The camera under our drone has a case in two halves. You have the lower one, which faces the ground; 100,000 a year.

Zero is the split plane, at a point 23.5 mm behind the lens head's axis. Forward is minus, and your side is up.

- Base rim: 28 mm wide from -24 to +12, narrowing to 25 mm at -27 and 15 mm at +30. Two outside lugs, 28.4 mm apart, locate you at +12 to +18.
- Lens head: a 14 mm ball-like body on 3 mm trunnions at -23.5, tilting 30 degrees toward you. A lug behind it, 8.4 mm wide, must be stopped when its top is at +1.7 height.
- Circuit board: top face at height -3.2, to be held down. It gives off 1.1 W.
- Fixing: one 1.4 x 6 screw into a 3.2 mm boss at +2, ending at the split plane.
- On one side, an aerial stub of 2.6 mm at -12 and a grommet of 3.6 mm at -19.5, both centred on the split.

One screw has to close the case and secure the board, so the shape is built round it. A well, 5.4 mm wide, sinks the head to 1.2 mm above the split. Below its floor a tube slips over the base's boss and presses on the board.

The cover is moulded in ABS with a 1.1 mm wall. It is 7 mm deep and follows the base's rim, and the lugs on the base keep it from shifting sideways.

The front is cut by a slot 14.6 mm wide, open forward, in which the lens head turns with 0.3 mm on each side. Half-round seats at the split close over the trunnions with 0.25 mm of play. Those for aerial stub and grommet are 0.3 mm under size, so that closing the case clamps both. A notch behind the head stops its lug when the lens is level.

Sixteen slanted louvres, 0.9 mm wide, in two rows, let the board's heat out.

CAD program (build123d, mm):

```python
"""Camera cover."""

import math
from bisect import bisect
from functools import cache
from itertools import accumulate
from build123d import *

BELLY, TOP = 1, -1
DRAFT = 1
CLEAR_D = 1.6
BOSS_D = 3.2
CAMERA = [(-27, 12.6, 8.5, 5.6), (-26.2, 13.4, 9.2, 6.3), (-24, 14, 9.6, 6.8), (-10, 14, 9.7, 7), (12, 14, 9.7, 7), (21, 13.3, 9.3, 6.6), (27, 11.2, 8, 5.4), (30, 7.5, 5.4, 3.5)]
CAMERA_FULLNESS = {BELLY: 3, TOP: 2.5}
CAMERA_WELL = (0, 2)
CAMERA_WELL_D = 5.4
CAMERA_BOARD_H = -4
CAMERA_LEAD_Y = -19.5
CAMERA_SEAT = 1.2
COVER_WALL = 1.1
HEAD_Y = -23.5
HEAD_R = 7
HEAD_LUG = (9, 1.7)
TRUNNION_D = 3
HEAD_LUG_HALF = 4.2
AERIAL_Y = -12
AERIAL_STUB_D = 2.6
GROMMET_D = 3.6


def section(y, x0, x1, high, n, foot, slope, rake):
    """An arch at y, from x0 to x1 at height foot, reaching to high. n: 2 an ellipse, 3 full, 6 nearly square. Its legs lean in by slope and its plane by rake, for draft."""
    x, half, high = (x0 + x1) / 2, (x1 - x0) / 2, high - foot
    lean = min(slope * abs(high), 0.6 * half)
    turns = [k * math.pi / 400 for k in range(401)]
    rise = [abs(math.sin(t)) ** (2 / n) if 0 < k < 400 else 0 for k, t in enumerate(turns)]
    fine = [Vector(x + (half - lean * r) * math.copysign(abs(math.cos(t)) ** (2 / n), math.cos(t)), y - rake * abs(high) * r, foot + high * r) for t, r in zip(turns, rise)]
    run = [0, *accumulate((b - a).length for a, b in zip(fine, fine[1:]))]
    spots = [(bisect(run, s := run[-1] * k / 12) - 1, s) for k in range(1, 12)]
    points = [fine[0], *(fine[i] + (fine[i + 1] - fine[i]) * ((s - run[i]) / (run[i + 1] - run[i])) for i, s in spots), fine[-1]]
    ways = [Vector(-lean, -way * rake * abs(high), way * high).normalized() * (run[-1] / 12) for way in (1, -1)]
    return Wire([Edge.make_spline(points, ways, parameters=list(range(13)), scale=False), Edge.make_line((x0, y, foot), (x1, y, foot))])


def even(rows, count):
    """Rows at even steps, on curves that pass through the given ones and never overshoot them."""
    steps = [math.hypot(b[0] - a[0], max(abs(v - u) for u, v in zip(a[1:4], b[1:4]))) for a, b in zip(rows, rows[1:])]
    rates = [[(v - u) / h for u, v in zip(a, b)] for a, b, h in zip(rows, rows[1:], steps)]
    slopes = [rates[0], *([2 * p * q / (p + q) if p * q > 0 else 0 for p, q in zip(a, b)] for a, b in zip(rates, rates[1:])), rates[-1]]
    out = []
    for i in range(count):
        s, k = i * sum(steps) / (count - 1), 0
        while k < len(steps) - 1 and s > steps[k]:
            s, k = s - steps[k], k + 1
        t, h = s / steps[k], steps[k]
        out.append([(1 + 2 * t) * (1 - t) ** 2 * a + t * (1 - t) ** 2 * h * p + t * t * (3 - 2 * t) * b + t * t * (t - 1) * h * q for a, b, p, q in zip(rows[k], rows[k + 1], slopes[k], slopes[k + 1])])
    return out


def half_body(rows, side, depth=0, count=25):
    """A smooth solid along y on one side of z = 0, through rows (y, x0, x1, height, fullness). With depth: what lies that far under its surface, reaching a little past z = 0."""
    rows, arches = even(rows, count), []
    for k, (y, x0, x1, high, n) in enumerate(rows):
        a, b = rows[max(k - 1, 0)], rows[min(k + 1, count - 1)]
        left, right, rise = (way * (b[i] - a[i]) / (b[0] - a[0]) for i, way in ((1, -1), (2, 1), (3, 1)))
        mean = (left + right) / 2
        shift = {0: depth, count - 1: -depth}.get(k, depth * mean / math.hypot(1, mean))
        inset = lambda slope: depth * math.hypot(1, slope) - shift * slope
        lean = math.tan(math.radians(2 * DRAFT)) * min(math.hypot(1, max(abs(left), abs(right))), 4)
        rake = math.tan(math.radians(2 * DRAFT)) * (2 * y - rows[0][0] - rows[-1][0]) / (rows[-1][0] - rows[0][0])
        arches.append(section(y + shift, x0 + inset(left), x1 - inset(right), side * (high - inset(rise)), n, -0.1 * side * bool(depth), lean, rake))
    return Solid.make_loft(arches)


def prism(outline, z0, z1, draft=DRAFT):
    """The outline at z0, drawn to z1; it narrows on the way by the draft."""
    with BuildPart() as part:
        extrude(Plane.XY.offset(z0) * outline, abs(z1 - z0), dir=(0, 0, math.copysign(1, z1 - z0)), taper=draft)
    return part.part


def post(at, d, z0, z1, draft=DRAFT):
    """A round of diameter d at z0, drawn to z1; it narrows on the way by the draft."""
    base = Plane((at[0], at[1], z0), x_dir=(0.8, 0.6, 0), z_dir=(0, 0, z1 - z0))
    if not draft:
        return Solid.make_cylinder(d / 2, abs(z1 - z0), base)
    return Solid.make_cone(d / 2, d / 2 - abs(z1 - z0) * math.tan(math.radians(draft)), abs(z1 - z0), base)


def panel(x0, x1, y0, y1, r=0):
    with BuildSketch() as sketch:
        with Locations(((x0 + x1) / 2, (y0 + y1) / 2)):
            RectangleRounded(abs(x1 - x0), abs(y1 - y0), r) if r else Rectangle(abs(x1 - x0), abs(y1 - y0))
    return sketch.sketch


def slot(a, b, width):
    with BuildSketch() as sketch:
        with Locations(((a[0] + b[0]) / 2, (a[1] + b[1]) / 2)):
            SlotCenterToCenter(math.dist(a, b), width, rotation=math.degrees(math.atan2(b[1] - a[1], b[0] - a[0])))
    return sketch.sketch


def rod(start, way, d, length):
    return Solid.make_cylinder(d / 2, length, Plane(start, z_dir=way))


def head_slot(grow=0):
    return prism(panel(-HEAD_R - 0.3 - grow, HEAD_R + 0.3 + grow, -40, HEAD_Y + HEAD_R + 0.3 + grow, 1.5 + grow), -1, 9, -DRAFT)


@cache
def camera_skin(side, depth=0):
    with BuildPart() as skin:
        add(half_body([(y, -w, w, rest[side == BELLY], CAMERA_FULLNESS[side]) for y, w, *rest in CAMERA], side, depth, 33))
        if side == BELLY:
            add([head_slot(1.2 * depth), post(CAMERA_WELL, CAMERA_WELL_D + 2.2 * depth, CAMERA_SEAT * (1 - depth / COVER_WALL), 9, -DRAFT)], mode=Mode.SUBTRACT)
    return skin.part


def camera_seats():
    """Half of each lies in either half of the case: the trunnions' seats, and those that squeeze the aerial's stub and the lead's grommet."""
    return [rod((-9.5, HEAD_Y, 0), (1, 0, 0), TRUNNION_D + 0.25, 19), rod((11, AERIAL_Y, 0), (1, 0, 0), AERIAL_STUB_D - 0.3, 5), rod((11, CAMERA_LEAD_Y, 0), (1, 0, 0), GROMMET_D - 0.3, 5)]


@cache
def make_camera_cover():
    with BuildPart() as cover:
        add(camera_skin(BELLY))
        add(camera_skin(BELLY, COVER_WALL), mode=Mode.SUBTRACT)
        add(post(CAMERA_WELL, CAMERA_WELL_D + 0.6, 0.5, CAMERA_BOARD_H + 0.8))  # holds the board down
        louvres = [prism(slot((way * 9.9, y + 1.2), (way * 12, y - 1.2), 0.9), 2.5, 9, 0) for way in (1, -1) for y in range(-13, 9, 3)]
        add([*louvres, *camera_seats(), post(CAMERA_WELL, CLEAR_D, -1, 3, 0), post(CAMERA_WELL, BOSS_D + 0.3, 0, -5, -DRAFT), prism(panel(-HEAD_LUG_HALF - 0.5, HEAD_LUG_HALF + 0.5, HEAD_Y + 6, HEAD_Y + 11), -1, HEAD_LUG[1], 0)], mode=Mode.SUBTRACT)
    return cover.part


result = make_camera_cover()
```
